- Holds two vertical guide rails of a 1000 kg pallet lift to one side of the frame; 800 a year, two per robot. Low mass matters.
- Datum: y from the drive axle, x from the robot's centre, heights from the floor.
- Frame beam: true face at x 287 from height 153 to 203, top at 203, six M10 clearance holes at y ±30, ±90, ±157, height 183. Below 153 its face is at x 285.
- Rails: 23 wide, 235 long, y ±125, backs at x 268, tapped M6 from behind at heights 64.5, 124.5, 184.5 and 244.5.
- Cross ties meet both ends at y ±168, x 274: M8 clearance holes at heights 130, 162, 206, 232 and 260, and 8 mm dowel holes at 146 and 246, reamed together with the plate's once the screws are tight.
- A 90 mm gearbox case passes at y 0, height 100, moving 7 up and down.
- Wiring duct on the outside: M5 at y ±90, height 241.
- Room: heights 33 to 273.
- Load: up to 10 kN along y on each of two blocks a rail.

Parallel rails decide whether the lift runs freely, so both rail grooves are milled in one set-up from 6061 tooling plate. They are 3 mm deep and take the side load on their walls instead of on the screws. The 25 mm blank weighs about 5 kg; in steel it would be 15.

A 3 mm shoulder rests on the beam's top, so the lift's tilting moment doesn't hang on the six M10 screws alone. They reach 20 mm into the aluminium, twice their diameter. Below the seat the legs thin to 18 mm and clear the beam by 2.

The arch reaches height 160, which leaves 8 mm over the gearbox at full travel. Rail screws sit in deep counterbores from behind, with 6 mm of metal under their heads. The end faces have M8 threads and dowel holes for the cross ties.

CAD program (CadQuery, mm):

```python
"""Guide plate: x is the robot's y, y is the height above the floor, and z points outward from the inner face, which lies at the robot's x 265."""

import cadquery as cq

PITCH = {3: 0.5, 4: 0.7, 5: 0.8, 6: 1, 8: 1.25, 10: 1.5, 12: 1.75}
CLEAR = {3: 3.2, 5: 5.5, 6: 6.6, 8: 9, 10: 11}
SINK = {5: (10, 6), 6: (11, 7), 8: (15, 9), 10: (18, 11)}  # counterbores: diameter, depth
DOWEL_D = 8
DOWEL_DEPTH = 14
FRAME_STOCK = 2  # milled off the beam's inner face at the plate's seat, once the frame is welded
BEAM_OUT, BEAM_T = 297, 12
BEAM_IN = BEAM_OUT - BEAM_T
HUMP_TOP = 203
HUMP_Y = 168
BEAM_SEAT_X, BEAM_SEAT_Z = BEAM_IN + FRAME_STOCK, 153
COLUMN_Y = 125
GUIDE_PLATE_X, GUIDE_PLATE_T, GUIDE_LEG_T, GUIDE_PLATE_L, GUIDE_PLATE_Z, GUIDE_ARCH = 265, 25, 18, 2 * HUMP_Y, (41, 272), (170, 160)
GUIDE_PLATE_SCREWS = [(s * u, 183) for s in (-1, 1) for u in (30, 90, 157)]
GUIDE_W = 23
GUIDE_L = 235
GUIDE_PITCH = 60
GUIDE_Z = GUIDE_PLATE_Z[1] - GUIDE_L / 2
RAIL_SEAT = 3
SEAT_PLAY = 0.1
RAIL_GRIP = 6
ARCH_R = 20
TIE_SCREWS_Z = (130, 162, 206, 232, 260)
TIE_DOWELS_Z = (146, 246)
DUCT_Z = 241
DUCT_HOLES = 180


def two(width, x=0, y=0):
    return [(x - width / 2, y), (x + width / 2, y)]


RAILS = two(2 * COLUMN_Y, 0, GUIDE_Z)
RAIL_TAPS = [(0, (k - 1.5) * GUIDE_PITCH) for k in range(4)]
GUIDE_HOLES = [(u, z + v) for u, z in RAILS for _, v in RAIL_TAPS]
TAP_DEPTH = {5: 12, 6: 14, 8: 16, 10: 24, 12: 25}  # blind threads; the core hole goes two pitches deeper


def blind_thread(d):
    """What drill and tap take out, down from z = 0."""
    core, deep = (d - PITCH[d]) / 2, TAP_DEPTH[d] + 2 * PITCH[d]
    return turned((0, 0), (d / 2, 0), (d / 2, -TAP_DEPTH[d]), (core, -TAP_DEPTH[d]), (core, -deep), (0, -deep - 0.6 * core))


def blind_hole(d, depth):
    """What a twist drill takes out, down from z = 0."""
    return turned((0, 0), (d / 2, 0), (d / 2, -depth), (0, -depth - 0.3 * d))


def turned(*profile):
    """A body of revolution about z from (radius, z) corners."""
    return cq.Workplane("XZ").polyline(profile).close().revolve(360, (0, 0), (0, 1)).val()


def stepped_plate(length, foot, top, arch):
    """A plate on two legs, which straddle the drive unit."""
    profile = [(foot, 0), (top, 0), (top, GUIDE_PLATE_T)]
    thickness = GUIDE_PLATE_T
    for height, t in GUIDE_STEPS:
        profile += [(height, thickness), (height, t)]
        thickness = t
    profile.append((foot, thickness))
    opening = cq.Workplane("XY").box(arch[0], 2 * arch[1], 4 * GUIDE_PLATE_T).edges("|Z").fillet(ARCH_R)
    return cq.Workplane("YZ").polyline(profile).close().extrude(length / 2, both=True).cut(opening)


GUIDE_STEPS = [(HUMP_TOP, BEAM_SEAT_X - GUIDE_PLATE_X), (BEAM_SEAT_Z + 2, GUIDE_LEG_T)]  # below each height, so thick

duct_thread = blind_thread(5)
tie_thread = blind_thread(8)
dowel_hole = blind_hole(DOWEL_D, DOWEL_DEPTH)
rail_seats = cq.Workplane("XY").pushPoints(RAILS).rect(GUIDE_W + SEAT_PLAY, 2 * GUIDE_L).extrude(RAIL_SEAT)

plate = (
    stepped_plate(GUIDE_PLATE_L, *GUIDE_PLATE_Z, GUIDE_ARCH)
    .cut(rail_seats)
    .copyWorkplane(cq.Workplane("XY", origin=(0, 0, GUIDE_PLATE_T)))
    .pushPoints(GUIDE_PLATE_SCREWS)
    .hole(10)  # M10
    .pushPoints(two(DUCT_HOLES, 0, DUCT_Z))
    .cutEach(lambda loc: duct_thread.moved(loc), True)
    .pushPoints(GUIDE_HOLES)
    .cboreHole(CLEAR[6], SINK[6][0], GUIDE_PLATE_T - RAIL_SEAT - RAIL_GRIP)
)

# the plate's two end faces, z outward
for s in (-1, 1):
    end = cq.Plane(origin=(s * GUIDE_PLATE_L / 2, 0, GUIDE_LEG_T / 2), xDir=(0, 1, 0), normal=(s, 0, 0))
    plate = (
        plate.copyWorkplane(cq.Workplane(end))
        .pushPoints([(height, 0) for height in TIE_SCREWS_Z])
        .cutEach(lambda loc: tie_thread.moved(loc), True)
        .pushPoints([(height, 0) for height in TIE_DOWELS_Z])
        .cutEach(lambda loc: dowel_hole.moved(loc), True)
    )

result = plate
```
